40 a year, for the left objective of a split-field microscope. The part slides sideways by 20 mm in a hollow frame, is clamped by hand, and must keep the objective upright.

Datum: the objective's axis and the frame's floor, y outward. The frame's front wall is at x -34 and its back at x 25. At full travel its side wall is at y 41, with an 8 mm radius where it meets the floor. On the inner side keep within y -16. The nosepiece comes up through the floor as a spigot of 17.96, 9 high, and is bonded in. A 16 mm splitter cube is cemented on top with its centre at z 31, and a lamp lights it along y from the side wall. Light goes up the axis, 12 wide. The clamp screw, M4, comes from the front at y 36, z 15, and enters by 7.

To keep the objective upright, the carrier uses the frame itself as its way. It is 58.9 deep in a space of 59, so it has 0.1 of play over its whole width. The clamp screw draws it against the front wall, which takes even that out.

Its top is at z 23, which puts the 16 mm cube's centre at 31 and lets the lamp's light pass over it. It reaches from y -12, under the whole cube, to 40.5, 0.5 short of the wall at full travel. An 8.5 mm bevel along the lower outer edge clears the frame's radius. 

The spigot goes into an 18 mm bore, 10 deep, with room for the bond. Above it 12 mm is left for the light.

The section is the same all along x, so it is milled on end from 6061 in one go, then reamed for the spigot. Black anodising gives it a hard sliding surface.

The model, in build123d:

```python
"""Left carrier."""

from build123d import *

UP = (0, 0, 1)
FRONT = (-1, 0, 0)
CUT = Mode.SUBTRACT
PITCH = {2: 0.4, 3: 0.5, 4: 0.7, 5: 0.8, 6: 1, 8: 1.25, 10: 1.5, 12: 1.75}


def at(point, way=UP, across=None):
    """A place whose z points along way, and whose x along across."""
    return Location(Plane(point, x_dir=across, z_dir=way))


SCOPE_FRONT = -39
SCOPE_BACK = 25
SCOPE_FLOOR = 6
OBJECTIVE_Y = 20
CARRIER_H = 23
CLAMP_Y = 56
CLAMP_Z = 21


def outline(corners):
    """A face through corners (u, v) or (u, v, radius)."""
    with BuildSketch() as sketch:
        Polygon(*[corner[:2] for corner in corners], align=None)
        for u, v, radius in (corner for corner in corners if len(corner) == 3):
            fillet(sketch.vertices().sort_by_distance((u, v, 0))[0], radius)
    return sketch.sketch


def prism(corners, span, plane=Plane.XY, mode=Mode.ADD):
    extrude(plane.offset(span[0]) * outline(corners), span[1] - span[0], dir=plane.z_dir, mode=mode)


def disc(d, z, centre=(0, 0), mode=Mode.ADD):
    with Locations((*centre, (z[0] + z[1]) / 2)):
        Cylinder(d / 2, z[1] - z[0], mode=mode)


def drill(places, d, depth, mode=CUT):
    with Locations(*places):
        Cylinder(d / 2, depth, align=(Align.CENTER, Align.CENTER, Align.MAX), mode=mode)


def tap(places, size, depth):
    """Blind threads, with the tap drill three pitches deeper."""
    drill(places, size, depth)
    drill(places, round(size - PITCH[size], 1), depth + 3 * PITCH[size])


side = 1

clamp = CLAMP_Y - OBJECTIVE_Y
with BuildPart() as carrier:
    prism([(-12, 0), (clamp - 4, 0), (clamp + 4.5, 8.5), (clamp + 4.5, CARRIER_H), (-12, CARRIER_H)], (SCOPE_FRONT + 5, SCOPE_BACK - 0.1), Plane.YZ)
    disc(12, (0, CARRIER_H), mode=CUT)
    disc(18, (0, 10), mode=CUT)
    tap([at((SCOPE_FRONT + 5, clamp, CLAMP_Z - SCOPE_FLOOR), FRONT)], 4, 9)
    if side < 0:
        mirror(about=Plane.XZ, mode=Mode.REPLACE)

result = carrier.part
```
